The moving jaw of an eyelash curler holds a soft refill pad, 32 mm long, 4 mm high and 3.5 mm wide, with a 0.15 mm bead along each side, by grip alone, and lifts it against a fixed edge 0.8 mm thick that presses 0.7 mm into the pad's middle. It slides on two 2.5 mm posts, 31 mm apart and leaning 15° forward, and rocks about 2° on them; the pad's middle line has a 20 mm radius and bows 7.8 mm forward of the posts, and two 1.6 mm wire legs are welded underneath, 11 mm apart, on that line. It carries 65 N, must keep its hard parts at least 1 mm from the edge and within 40 mm across, and 500,000 are made a year.

A curved trough grips the pad from both sides and stiffens thin metal, so I draw the jaw from 0.6 mm 304 strip. The hollow is 3.3 mm wide and squeezes the 3.5 mm pad by 0.2 mm, and by 0.5 mm across its beads.

The walls reach 3 mm above the underside. Shut, the edge is at 0.6 + 4 - 0.7 = 3.9 mm, so it stays 0.9 mm above the walls and 1.25 mm inside them, about 1.5 mm away. Toward the ends the walls fall to 1.8 mm.

Each end widens into a round eye with a 2.8 mm hole. Its 0.3 mm of play lets the jaw rock without binding. The holes are pierced after the draw, which would otherwise distort them, and tilted about 14° to suit the posts through the rocking range. Over the eyes the jaw measures 35.9 mm.

The bottom radius is 0.5 mm inside and 1.1 mm outside, which leaves 2.3 mm of flat floor for the 1.6 mm legs.

CAD program (CadQuery, mm):

```python
"""Jaw. Underside on z = 0, eyes on the y axis."""

import cadquery as cq
from math import atan2, cos, degrees, hypot, radians, sin, sqrt

KNEE_Z = 19
POST_Y = 15.5
POST_LEAN = 15
SEAT_AT = 15.2  # along the post, from its knee
CRANK = 30
ARM = 9
JAW_T = 0.6
JAW_R = 20
JAW_BOW = 7.8  # from the eyes forward to the middle of the trough
JAW_H = 3
EYE_W, EYE_H, EYE_BLEND = 3.7, 1.8, 3
WALL_FALL = (11.5, 14)  # the walls fall to the eyes' height between these distances from the middle
EYE_HOLE = 2.8
TROUGH_W = 3.3  # seat of the common 32 x 4 refill pad, which it squeezes
TROUGH_R = 0.5
PAD_H = 4
PAD_SINK = 0.7  # how deep the plate's edge presses in under a full squeeze
SPREAD = 41.5  # between the shanks
SQUEEZE = 23.5  # until the plate's edge has sunk into the pad


def way(angle):
    """The direction that leans so far from +z toward +x."""
    return cq.Vector(sin(radians(angle)), 0, cos(radians(angle)))


KNEE = cq.Vector(0, 0, KNEE_Z)
POST = way(POST_LEAN)
JAW_BACK = JAW_R - JAW_BOW
JAW_ARC = degrees(atan2(POST_Y, JAW_BACK))
EDGE_Z = JAW_T + PAD_H - PAD_SINK
EYE_SHUT = KNEE + POST * (SEAT_AT - EDGE_Z / POST.z)
SPAN = way(SQUEEZE - SPREAD - CRANK) * ARM - EYE_SHUT
TIP = way(-SPREAD - CRANK) * ARM
EYE = KNEE + POST * ((TIP - KNEE).dot(POST) + sqrt(SPAN.Length**2 - (TIP - KNEE).cross(POST).Length**2))
ROCK = degrees((EYE - TIP).getAngle(-SPAN))
EYE_LEAN = POST_LEAN - ROCK / 2


def bow(radius, angle):
    """The point at this radius and angle about the centre of the jaw's arc."""
    return (-JAW_BACK + radius * cos(radians(angle)), radius * sin(radians(angle)))


def trough(grow, height):
    """The jaw's hollow, with a round end for each eye, grown all round."""
    outer = JAW_R + TROUGH_W / 2 + grow
    inner = JAW_R - TROUGH_W / 2 - grow
    eye_r = EYE_W / 2 + grow
    floor = cq.Workplane("XY", origin=(0, 0, JAW_T - grow))
    eyes = floor.pushPoints([(0, -POST_Y), (0, POST_Y)]).circle(eye_r).extrude(height - JAW_T + grow)
    return (
        floor.moveTo(*bow(outer, -JAW_ARC))
        .threePointArc(bow(outer, 0), bow(outer, JAW_ARC))
        .tangentArcPoint(bow(inner, JAW_ARC), relative=False)
        .threePointArc(bow(inner, 0), bow(inner, -JAW_ARC))
        .tangentArcPoint(bow(outer, -JAW_ARC), relative=False)
        .close()
        .extrude(height - JAW_T + grow)
        .union(eyes)
        # the corners where the eyes' rounds meet the slot
        .edges("|Z")
        .filter(lambda e: abs(hypot(e.Center().x, abs(e.Center().y) - POST_Y) - eye_r) < 0.001)
        .fillet(EYE_BLEND - grow)
        .faces("<Z")
        .edges()
        .fillet(TROUGH_R + grow)
    )


wall_cut = (
    cq.Workplane("YZ")
    .polyline([(WALL_FALL[0], JAW_H), (WALL_FALL[1], EYE_H), (JAW_R, EYE_H), (JAW_R, JAW_H)])
    .close()
    .extrude(JAW_R, both=True)
)
eye_hole = cq.Workplane("XY").cylinder(JAW_H, EYE_HOLE / 2).rotate((0, 0, 0), (0, 1, 0), EYE_LEAN)

jaw = trough(JAW_T, JAW_H).cut(trough(0, JAW_H))
jaw = jaw.cut(wall_cut).cut(wall_cut.mirror("XZ"))
for y in (-POST_Y, POST_Y):
    jaw = jaw.cut(eye_hole.translate((0, y, 0)))

result = jaw
```
